A guide roller on the port flank of a pool robot needs a cover that also carries it. It sits in plain view and should look like a lamp lens.

Datum: centreline, midships, floor; x to port, y forward, z up.

- Seam plane: x = 196 at y = -135, growing 0.14 mm per mm forward.
- Rim, a smooth curve through (y, z): (-183, 79), (-176, 90), (-160, 95), (-128, 93), (-99, 84), (-89, 74), (-92, 63), (-108, 58), (-140, 58), (-172, 65).
- Roller: 40 mm across, 7 mm high, vertical axis at (209, -168), underside at z = 72.5. It turns on a 5 mm shoulder screw put in from below, with a 2.9 mm thread 7 mm long.
- Two hollow cups on the flank, 10 mm across with 3.2 mm holes, reach 9 mm out of the seam plane at (-138, 77) and (-114, 74).
- Stay inboard of x = 226, so that only the roller meets the wall.

The roller brings 20 N sideways. Sun and pool water. 20,000 a year.

Cover and roller bearing are one moulding, so the material must be tough as well as glossy: injection-moulded polycarbonate, UV-stabilised against the sun and tinted dark, with a 2 mm rim wall.

The dome rises 30 mm from the seam, to about x = 225 at its highest, and leaves the roller 4 mm proud. Outside it is stepped in nine ribs; inside it is smooth, so the core releases.

A mouth from y = -198 to -147.4 and up to z = 79.8 frees the roller, with 0.3 mm above it and 0.6 mm ahead. Over the mouth a boss about 6 mm wide runs out into the dome and takes the shoulder screw in a 2.3 mm pilot. The 20 N act 3.8 mm below its face, 76 N·mm, which the thread bears. A hard knock would be too much for it.

Two more bosses meet the flank's cups 9 mm out and take screws from inside, so no head shows.

The model, in CadQuery:

```python
"""Blister cap left, the cover over the port roller.

It is drawn at positive x and then mirrored: here x runs to starboard, so the finished cap lies at negative x.
"""

import math
import cadquery as cq

THIN = 2.0  # wall
DRAFT = 1.0
BOSS_DRAFT = 0.6
PILOT = 2.3
BOSS_D = 6.4
LEAD_IN = 0.4
BLISTER_SEAM, BLISTER_TOE = (196, -135), 8
BLISTER = [(-183, 79), (-176, 90), (-160, 95), (-128, 93), (-99, 84), (-89, 74), (-92, 63), (-108, 58), (-140, 58), (-172, 65)]
BLISTER_HEIGHT, BLISTER_POLE, BLISTER_RIBS = 30, (-163, 82), 9
BLISTER_SCREWS, BLISTER_CUP = [(-138, 77), (-114, 74)], 9
SIDE_ROLLER_D = 40
ROLLER_HUB = 7
SIDE_ROLLER = (209, -168, 72.5)
ROLLER_PLAY = 0.3


def ring(points):
    """A smooth closed curve through the points."""
    edge = cq.Edge.makeSpline([cq.Vector(*p) for p in points], periodic=True, parameters=list(range(len(points) + 1)))
    return cq.Wire.assembleEdges([edge])


def drawn_in(points, inset):
    """The points of a closed plane curve, moved inward."""
    turn = math.copysign(1, sum(a[0] * b[1] - a[1] * b[0] for a, b in zip(points, points[1:] + points[:1])))
    moved = []
    for before, point, after in zip(points[-1:] + points, points, points[1:] + points[:1]):
        ahead = (cq.Vector(*after) - cq.Vector(*point)).normalized()
        behind = (cq.Vector(*point) - cq.Vector(*before)).normalized()
        way = (ahead + behind).normalized()
        moved.append((point[0] - turn * way.y * inset, point[1] + turn * way.x * inset))
    return moved


def tan(degrees):
    return math.tan(math.radians(degrees))


def blister_x(y, depth=0.0):
    return BLISTER_SEAM[0] + (y - BLISTER_SEAM[1]) * tan(BLISTER_TOE) - depth


def dome(angle):
    """Height and size of a full dome, both from 0 to 1, at an angle from its rim."""
    rise = math.sin(math.radians(angle))
    return rise, math.cos(math.radians(angle)) ** 0.8 * (1 - 0.12 * rise)


def dome_steps(ribs, wall):
    """The rings of a lens: outside it is stepped in ribs, inside it is smooth and runs past the rim."""
    steps = [dome(86 * k / ribs) for k in range(ribs + 1)]
    if wall:
        return [(-0.04, 1.006)] + steps[1:]
    crests = [(0.25 * a[0] + 0.75 * b[0], 0.72 * a[1] + 0.28 * b[1]) for a, b in zip(steps, steps[1:])]
    return [step for pair in zip(steps, crests) for step in pair] + steps[-1:]


def blister_dome(wall):
    """The blister cap's ribbed outside, or with a wall the smooth room in it."""
    rim, rings = drawn_in(BLISTER, wall), []
    for rise, size in dome_steps(BLISTER_RIBS, wall):
        points = [(BLISTER_POLE[0] + (y - BLISTER_POLE[0]) * size, BLISTER_POLE[1] + (z - BLISTER_POLE[1]) * size) for y, z in rim]
        rings.append(ring([(blister_x(y, -0.3 - rise * (BLISTER_HEIGHT - wall)), y, z) for y, z in points]))
    return cq.Workplane(obj=cq.Solid.makeLoft(rings, not wall))


def screw_boss(at, length=28):
    """A round boss along x from its free end, cored for a thread-forming screw, with its lead-in."""
    profile = [
        (0, PILOT / 2 + LEAD_IN),
        (0, BOSS_D / 2),
        (length, BOSS_D / 2 + length * tan(DRAFT)),
        (length, PILOT / 2 - length * tan(BOSS_DRAFT)),
        (1, PILOT / 2 - tan(BOSS_DRAFT)),
        (1, PILOT / 2),
        (LEAD_IN, PILOT / 2),
    ]
    return cq.Workplane("XY", origin=at).polyline(profile).close().revolve(360, (0, 0), (1, 0))


def roller_boss():
    x, y, z = SIDE_ROLLER
    return (
        cq.Workplane("XY", origin=(0, 0, z + ROLLER_HUB + ROLLER_PLAY))
        .polyline([(x - 3.3, y - 3), (x + 25, y - 3.4), (x + 25, y + 3.4), (x - 3.3, y + 3)])
        .close()
        .extrude(25)
    )


def roller_boss_holes(length=0.0):
    x, y, z = SIDE_ROLLER
    seat = cq.Workplane("XY", origin=(x, y, z + ROLLER_HUB + ROLLER_PLAY - length))
    screw = seat.circle(PILOT / 2).extrude(7.6 + length)
    pin = seat.center(5.8, 0).circle(3.6 / 2).extrude(4.5 + length, combine=False)
    return screw, pin


def roller_mouth(depth=50):
    """The opening for the roller; it is widest at the inboard end."""
    x, y, z = SIDE_ROLLER
    y0, y1 = y - 30, y + SIDE_ROLLER_D / 2 + 0.6
    z0, z1 = 45, z + ROLLER_HUB + ROLLER_PLAY
    grown = 2 * depth * tan(DRAFT)
    return (
        cq.Workplane("YZ", origin=(x + 19 - depth, (y0 + y1) / 2, (z0 + z1) / 2))
        .rect(y1 - y0 + grown, z1 - z0 + grown)
        .extrude(depth, taper=DRAFT)
    )


def make_blister_cap_right():
    cap = blister_dome(0).cut(blister_dome(THIN)).cut(roller_mouth())
    bosses = [screw_boss((blister_x(y, -BLISTER_CUP), y, z)) for y, z in BLISTER_SCREWS] + [roller_boss()]
    room = blister_dome(THIN / 2)
    for boss in bosses:
        cap = cap.union(boss.intersect(room))
    for hole in roller_boss_holes(1):
        cap = cap.cut(hole)
    return cap


result = make_blister_cap_right().mirror("YZ")
```
